- Carries light from a circuit board to the 52 dots of a robot's eye, seen through a tinted visor.
- Datum: the visor's front face at the eye's centre; depths run backward.
- Visor: 3 mm thick, spherical, 420 outside radius.
- Mask behind it: 52 holes of 5.6 diameter at 8.3 pitch, an 8 × 8 grid without three holes at each corner.
- Mask's four mounting posts: end 15 deep, at 31 each way from the centre.
- LED board: 74 × 74, front face 20 deep, LEDs facing forward. Its four screws, 2.9 mm, run on into the mask's posts.
- No load beyond its own weight. Indoors.
- 240 a year.

Fifty-two pipes on one plate would need a fine mould, so I print the guide in resin that passes light.

Each pipe is 4.4 mm thick in a 5.6 mm hole. The 0.6 mm left all round lets all 52 enter together, even when both pieces vary. The four screws place the guide, and the holes do not.

A 2 mm plate, 74 mm square, rests on the mask's posts at 15 mm depth. The pipes are 11.6 mm long in the middle and 1.2 mm shorter at the outermost dots. They follow the visor's curve and end 0.4 mm behind it, measured on each pipe's axis. Their ends are flat, so at the outer rims of the outermost pipes only 0.2 mm is left. As drawn, none touches, but guide and mask can together vary by more than that, and a pipe could then press on the visor. All pipes must become 0.3 mm shorter, with 0.7 in place of 0.4 in the program's length; that leaves 0.5 mm at those rims.

Four 7 mm posts with 3.2 mm holes reach back to the board. They hold it 3 mm off the plate, which gives the LEDs room, and one set of screws clamps board and guide together.

The part in build123d (millimetres):

```python
"""Light guide."""

import math
from build123d import *

WALL = 3  # the visor's thickness
SIDES = (1, -1)  # the two signs that set out the corner holes
CUT = Mode.SUBTRACT
FACE_R = 420
EYE_PITCH = 8.3
EYE_DOT = 4.4
EYE_DOTS = [((i - 3.5) * EYE_PITCH, (j - 3.5) * EYE_PITCH) for j in range(8) for i in range(8) if math.hypot(i - 3.5, j - 3.5) < 4]
GUIDE_Z = -15
EYE_BOARD_Z = -20
BOARDS = {"Power board": (170, 110), "Motor driver": (100, 80), "Controller": (110, 70), "Sonar board": (90, 70), "Eye board": (74, 74)}


def rods(d, span, points=((0, 0),), mode=Mode.ADD, at=Location()):
    """Cylinders along the z of a frame."""
    add([at * Solid.make_cylinder(d / 2, abs(span[1] - span[0]), Plane((x, y, min(span)))) for x, y in points], mode=mode)


def holes(d, span, points=((0, 0),), at=Location()):
    rods(d, span, points, CUT, at)


def prism(outline, span, mode=Mode.ADD, at=Location()):
    add([at * Solid.extrude(Pos(0, 0, min(span)) * face, (0, 0, abs(span[1] - span[0]))) for face in outline.faces()], mode=mode)


def board_holes(name):
    w, h = BOARDS[name]
    return [(i * (w / 2 - 6), j * (h / 2 - 6)) for i in SIDES for j in SIDES] + [(-24, 6 - h / 2), (42, 30)] * (name == "Power board")


def oblong(w, h, r, centre=(0, 0)):
    with BuildSketch(mode=Mode.PRIVATE) as outline:
        with Locations(centre):
            if 2 * r < min(w, h):
                RectangleRounded(w, h, r)
            else:
                SlotOverall(max(w, h), min(w, h), rotation=90 * (h > w))
    return outline.sketch


with BuildPart() as guide:
    prism(oblong(*BOARDS["Eye board"], 6), (GUIDE_Z - 2, GUIDE_Z))
    add([Solid.make_cylinder(EYE_DOT / 2, -GUIDE_Z - WALL - 0.4 - (x * x + y * y) / (2 * FACE_R), Plane((x, y, GUIDE_Z))) for x, y in EYE_DOTS])
    rods(7, (EYE_BOARD_Z, GUIDE_Z), board_holes("Eye board"))
    holes(3.2, (EYE_BOARD_Z, GUIDE_Z), board_holes("Eye board"))

result = guide.part
```
